Each arm of our quadcopter is a 40 mm tube held between two flat frame plates, and this piece is half of the outer clamp that grips it. Datum is the tube's axis. The plates' inner faces lie 22.5 mm above and below it, and two halves close round the tube between them.

Each plate is 2 mm thick. At this clamp it has a 6.3 mm hole over the tube's centre line and 4.5 mm holes 17 mm to either side, plus one at 25 mm on one side only. In the other plate that last hole is on the opposite side.

At full thrust the tube pushes up here with 2.5 kN; in hover it is 1.15 kN. The grip must not depend on exact tube diameter. Outdoor use, with vibration. We need 8,000 halves a year, so avoid handed versions.

One casting does for both halves. Turned over about the tube, its clearance hole at +25 mm meets the tapped hole at -25 mm of its mate, so two M4 bolts close the pair and take at most 1.24 kN each of the tube's push. The halves stop 0.4 mm short of the axis; that 0.8 mm gap lets the bolts squeeze the tube.

At 8,000 a year A380 die casting is right, with draft on the sides and cored holes, and only the three M4 holes tapped afterwards. The half is 62 mm wide and 12 mm long. A 6 mm peg, 1.8 mm high, locates it in the plate. The tapped hole at 25 mm takes the plate's screw from one end and the mate's bolt from the other. The plate screws are M4 x 8 and reach 6 mm in, one and a half diameters. So the two holes at 17 mm need only 6.5 mm of thread, and their drill, 8.6 mm deep, leaves 0.7 mm of metal to the tube's seat. M4 x 10 screws would want 9 mm of thread and a drill 11.1 mm deep, which breaks up to 1.4 mm into the seat and leaves a burr against the tube. I ask the inner clamp's designer to take M4 x 8 too, as a longer screw put in here by mistake would jam before it held the plate.

Only 2.5 mm of metal is left over the tube. The plate, screwed down on both sides of it, backs that crown; I want a pull test there.

The part in OpenSCAD (millimetres):

```openscad
// Root clamp.

$fn = 96;

TUBE_D = 40;
CLEAR = 4.5;  // M4
PITCH = 0.7;  // M4
CLAMP_H = 22.5;
CLAMP_W = 62;
CLAMP_L = 12;
CLAMP_GAP = 0.4;
CLAMP_BOLT_Y = 25;
CLAMP_SEAT = 11;
PLATE_SCREW_Y = [-CLAMP_BOLT_Y, -17, 17];
PLATE_THREAD = 6.5;  // for M4 x 8 screws; the drill stops short of the tube's seat
KEY_D = 6;
KEY_H = 1.8;
eps = 0.01;


// A rectangle at z0, drawn up to z1 with draft.
module block(x0, x1, y0, y1, z0, z1, corner, draft) {
    h = z1 - z0;
    hull()
        for (x = [x0 + corner, x1 - corner], y = [y0 + corner, y1 - corner])
            translate([x, y, z0])
                cylinder(h = h, r1 = corner, r2 = corner - h * tan(draft));
}

// A round bar, d across at z0, that narrows by the draft towards z1.
// It starts eps before z0, to overlap the face there.
module peg(x, y, d, z0, z1, draft = 0) {
    h = abs(z1 - z0);
    translate([x, y, z0])
        mirror([0, 0, z1 < z0 ? 1 : 0])
            translate([0, 0, -eps])
                cylinder(h = h + eps,
                         d1 = d + 2 * eps * tan(draft),
                         d2 = d - 2 * h * tan(draft));
}

// Half a clamp for the tube along x. One bolt passes it, and the gap lets it squeeze the tube.
// Three screws hold it to its plate; the outermost shares its hole with the other half's bolt.
// A peg locates it in the plate.
module root_clamp_casting() {
    difference() {
        block(-CLAMP_L / 2, CLAMP_L / 2, -CLAMP_W / 2, CLAMP_W / 2, CLAMP_GAP, CLAMP_H, 2, 1.1);
        rotate([0, 90, 0])
            cylinder(h = 2 * CLAMP_L, d = TUBE_D, center = true, $fn = 192);
        peg(0, CLAMP_BOLT_Y, 7.9, CLAMP_H, CLAMP_SEAT, 1.3);
        peg(0, CLAMP_BOLT_Y, CLEAR + 0.4, CLAMP_GAP, CLAMP_SEAT + eps, 1.3);
    }
    peg(0, 0, KEY_D, CLAMP_H, CLAMP_H + KEY_H, 3);
}

// A blind tapped hole down from the origin, with the drill's run-on and point.
module tapped(depth, size, pitch) {
    core = size - pitch;
    deep = depth + 3 * pitch;
    rotate_extrude()
        polygon([
            [0, eps],
            [size / 2, eps],
            [size / 2, -depth],
            [core / 2, -depth],
            [core / 2, -deep],
            [0, -deep - core / 2 / tan(59)]
        ]);
}


difference() {
    root_clamp_casting();
    translate([0, -CLAMP_BOLT_Y, CLAMP_GAP - 1])
        cylinder(h = CLAMP_H - CLAMP_GAP + 2, r = 2);
    for (i = [1, 2])
        translate([0, PLATE_SCREW_Y[i], CLAMP_H])
            tapped(PLATE_THREAD, 4, PITCH);
}
```
